- Graduated ring on the crank of a small rotary table. One crank turn moves the table 10 degrees, and the angle must be readable to a quarter of a degree.
- Datum: the end face of a fixed sleeve, 21 mm across, with an index line on top that runs up to this face.
- The ring sits on a collar that turns with the crank. The collar's barrel is 14.96 mm across, and its 20.5 mm rim faces the sleeve at 10.67 mm from the datum.
- The user must be able to turn the ring to zero at any crank position and fix it there, with nothing standing out to catch fingers.
- It must not rub on the sleeve.
- Needed: 1,000 a year. It is handled with oily hands among chips.

A quarter of a degree is 15 minutes of arc, and a full turn is 600. I engrave 60 marks of 10 minutes each. On a 21 mm ring, flush with the sleeve, they stand π x 21 / 60 = 1.1 mm apart, which the eye separates easily. Marks of 5, 4 and 3 mm pick out the whole and half degrees. But the ten whole-degree marks look alike, and by them alone the user couldn't tell, after part of a turn, which degree is at the index, nor which mark was zero. So the figures 0 to 9, 2 mm high, are engraved beyond the 5 mm marks. They rise as the crank is turned clockwise, and their heads point to the marks, which tells 6 from 9.

The ring is turned from free-cutting steel and nickel-plated against rust. The marks are 0.15 mm deep and the figures at least 0.13 mm, so the plating doesn't fill them.

Its 15 mm bore turns freely on the collar until an M3 set screw is tightened. The wall is 3 mm thick, so a 3 mm long screw lies flush. The screw sits 7.5 mm from the marked end, beyond the longest mark, and midway between the figures 8 and 9, 1.2 mm clear of each.

The ring is 10.5 mm long. Pushed against the collar's rim, it stays 0.17 mm clear of the sleeve.

The model, in FreeCAD:

```python
"""Dial. z = 0 is its marked end, 0.17 mm from the sleeve's end face, and z runs away from the sleeve."""

from math import cos, radians, sin, tan

import FreeCAD as App
import Part
from FreeCAD import Vector

TICK_ANGLE = 60
DIAL_TICK_DEEP = 0.15
DIAL_D = 21
DIAL_L = 10.5
DIAL_BORE = 15
DIAL_TICKS = 60
DIAL_TICK_L = [5, 3, 3, 4, 3, 3]  # one degree, in steps of ten minutes
DIAL_GRUB_D = 3
DIAL_GRUB = 7.5
DIAL_GRUB_ANGLE = -54  # midway between the figures 8 and 9
FIGURE_AT = 5.5  # heads of the figures, beyond the longest marks
FIGURE_W = 1.2
FIGURE_H = 2
FIGURE_LINE = 0.2
# Left, right, top and bottom of each bar's middle line, in halves of a figure's width and height
BARS = {"a": (-1, 1, 0, 0), "b": (1, 1, 0, 1), "c": (1, 1, 1, 2), "d": (-1, 1, 2, 2),
        "e": (-1, -1, 1, 2), "f": (-1, -1, 0, 1), "g": (-1, 1, 1, 1), "i": (0, 0, 0, 2)}
FIGURES = ["abcdef", "i", "abdeg", "abcdg", "bcfg", "acdfg", "acdefg", "abc", "abcdefg", "abcdfg"]  # 0 to 9


def polar(r, angle):
    return r * cos(radians(angle)), r * sin(radians(angle))


DIAL_MARKS = [(360 * k / DIAL_TICKS, DIAL_TICK_L[k % len(DIAL_TICK_L)]) for k in range(DIAL_TICKS)]
DIAL_SEAT = Vector(*polar(DIAL_D / 2, DIAL_GRUB_ANGLE), DIAL_GRUB)

DIAL = [(0, 0), (DIAL_D / 2, 0), (DIAL_D / 2, DIAL_L - 0.3), (DIAL_D / 2 - 0.3, DIAL_L), (0, DIAL_L)]


def turned(outline, bore):
    """The outline revolved about z; a bore goes through and is chamfered at both mouths."""
    low, top = outline[0][1], outline[-1][1]
    outline = outline[1:-1] + [(bore / 2 + 0.4, top), (bore / 2, top - 0.4), (bore / 2, low + 0.4), (bore / 2 + 0.4, low)]
    points = [Vector(r, 0, z) for r, z in outline]
    face = Part.Face(Part.makePolygon(points + points[:1]))
    return face.revolve(Vector(0, 0, 0), Vector(0, 0, 1), 360)


def ticks(d, marks, deep, z=0):
    """The vees that are engraved round a rim, from that height up."""
    half = 2 * deep * tan(radians(TICK_ANGLE / 2))
    points = [Vector(d / 2 - deep, 0, z), Vector(d / 2 + deep, -half, z), Vector(d / 2 + deep, half, z)]
    face = Part.Face(Part.makePolygon(points + points[:1]))
    return [
        face.extrude(Vector(0, 0, length)).rotated(Vector(0, 0, 0), Vector(0, 0, 1), angle)
        for angle, length in marks
    ]


def figures(d, deep, z):
    """The bars of the figures round a rim, with their heads at that height and towards the marks."""
    across, down = (FIGURE_W - FIGURE_LINE) / 2, (FIGURE_H - FIGURE_LINE) / 2
    return [
        Part.makeBox(
            2 * deep,
            (right - left) * across + FIGURE_LINE,
            (bottom - top) * down + FIGURE_LINE,
            Vector(d / 2 - deep, -right * across - FIGURE_LINE / 2, z + top * down),
        ).rotated(Vector(0, 0, 0), Vector(0, 0, 1), 360 * k / len(FIGURES))
        for k, bars in enumerate(FIGURES)
        for left, right, top, bottom in [BARS[bar] for bar in bars]
    ]


dial = turned(DIAL, DIAL_BORE)
dial = dial.cut(Part.makeCylinder(DIAL_GRUB_D / 2, DIAL_D / 2, DIAL_SEAT, Vector(*polar(-1, DIAL_GRUB_ANGLE), 0)))
dial = dial.cut(ticks(DIAL_D, DIAL_MARKS, DIAL_TICK_DEEP))
dial = dial.cut(figures(DIAL_D, DIAL_TICK_DEEP, FIGURE_AT))

result = dial
Part.show(result)
```
